A self-driving street sweeper needs a cross member under the front edge of its deck to back up a foam safety bumper. Taking the deck's underside at the middle of its straight, 800 mm front edge as datum, the bumper is 940 mm long, covers 0 to 50 mm down, and is glued to the member's front face, flush with the deck's edge. Two lengthwise side plates, 688 mm apart inside, end 25 mm behind that edge, and a 3 mm apron hangs from 50 mm down. The bumper's 4 mm lead passes rearward at mid length, 25 mm down, through a grommet made for a 9 mm hole. Stopping the machine puts 900 N on the middle. It lives in road splash; 200 are needed a year.

The neighbours leave a space 25 mm deep and 50 mm high, so I take standard 50 × 25 × 3 box section in S235, sawn to 800 mm. It welds to the deck along its whole length and gives the bumper a flat face of its own height. The bumper overhangs 70 mm at each end, which the foam can bear.

The lead needs a 9 mm hole through both upright walls at mid length, which is also where bending is greatest. Treated as a beam between the side plates, without help from the deck, it sees 900 N × 688 mm / 4 = 155 N m. The drilled section has about 2580 mm³, so the stress is 60 MPa, a quarter of yield. Flat bar would be heavier and would gain nothing. The beam is coated with the chassis after welding.

The part in build123d (millimetres):

```python
"""Front beam. x points forward, y up, and z to the right from the centre of the beam's left end; the brief's datum lies at (12.5, 25, 400)."""

from build123d import *

CUT = Mode.SUBTRACT
RAIL_W, RAIL_H, RAIL_WALL = 25, 50, 3
BEAM_HALF = 400
LEAD_D = 9


def facing(point, way, across=None):
    return Location(Plane(origin=point, z_dir=way, x_dir=across))


def contour(*points):
    """A polygon; a corner given as (u, v, r) is rounded."""
    face = Face(Wire.make_polygon([p[:2] for p in points]))
    for u, v, r in (p for p in points if len(p) == 3):
        face = face.fillet_2d(r, [face.vertices().sort_by_distance((u, v, 0))[0]])
    return face if face.normal_at().Z > 0 else -face


def pane(u0, u1, v0, v1, r=0):
    return contour(*((u, v, r) if r else (u, v) for u, v in ((u0, v0), (u1, v0), (u1, v1), (u0, v1))))


def block(x0, x1, y0, y1, z0, z1, mode=Mode.ADD):
    with Locations(((x0 + x1) / 2, (y0 + y1) / 2, (z0 + z1) / 2)):
        Box(abs(x1 - x0), abs(y1 - y0), abs(z1 - z0), mode=mode)


def rod(start, along, d, length, mode=Mode.ADD):
    with Locations(facing(start, along)):
        Cylinder(d / 2, length, align=(Align.CENTER, Align.CENTER, Align.MIN), mode=mode)


def prism(face, plane, start, end, mode=Mode.ADD):
    extrude(plane.offset(start) * face, end - start, dir=plane.z_dir, mode=mode)


def tube(width, height, length, wall=RAIL_WALL):
    """Box section along z."""
    prism(pane(-width / 2, width / 2, -height / 2, height / 2, wall), Plane.XY, 0, length)
    block(wall - width / 2, width / 2 - wall, wall - height / 2, height / 2 - wall, 0, length, CUT)


with BuildPart() as part:
    tube(RAIL_W, RAIL_H, 2 * BEAM_HALF)
    rod((-RAIL_W, 0, BEAM_HALF), (1, 0, 0), LEAD_D, 2 * RAIL_W, CUT)

result = part.part
```
